The lift linkage of a pallet truck hangs on pins, and each pin needs lugs to hold it. One lug design should serve the chassis, the fork heel and the head of the lift cylinder.

- Pin: 16 diameter, its axis 50 from the flat steel face that the lug stands on.
- Between a lug and its partner is a gap of 23, for a link 20 thick with flanged bushes.
- Load per lug: 10 kN straight away from or toward the face (cylinder), or 7 kN in any direction (links).
- The two bores of a pair must line up after the frame is finished.
- Ten per truck, 1,200 a year.

At 1,200 a year, and with a load that stays in one plane, a flat piece is enough: S355, laser cut, 10 thick, welded on by its foot.

Round the pin it has a radius of 22. That leaves 14 of steel on each side of the bore, so a 10 kN pull gives 10,000 / (2 × 14 × 10) = 36 MPa. The pin presses on the bore with 63 MPa.

Toward the foot the lug widens from 44 to 50. A crosswise 7 kN at 50 from the face bends it there with 7,000 × 50 / (10 × 50² / 6) = 84 MPa, well under the yield of 355.

The laser cuts only a pilot hole. The bore is reamed to 16 together with its partner after welding, since the weld would pull a finished bore out of line. Chamfers of 0.5 on both sides lead the pin in. The outline is symmetrical, so there is no left or right lug.

The part in CadQuery (millimetres):

```python
"""Link lug. The pin's axis is Z through the origin; the foot, which stands on the steel face, lies 50 along +X."""

import cadquery as cq

LEAD_IN = 0.5
PLATE = 10
LUG_REACH, LUG_R, LUG_BASE = 50, 22, 50
PIN_D = 16

reach = LUG_REACH
base = LUG_BASE
r = LUG_R
hole = PIN_D
thick = PLATE

part = (
    cq.Workplane("XY")
    .moveTo(0, -r)
    .lineTo(reach, -base / 2)
    .lineTo(reach, base / 2)
    .lineTo(0, r)
    .threePointArc((-r, 0), (0, -r))
    .close()
    .moveTo(0, 0)
    .circle(hole / 2)
    .extrude(thick / 2, both=True)
)

# Chamfers at both ends of the hole along Z.
part = part.edges(cq.selectors.RadiusNthSelector(0)).chamfer(LEAD_IN)

result = part
```
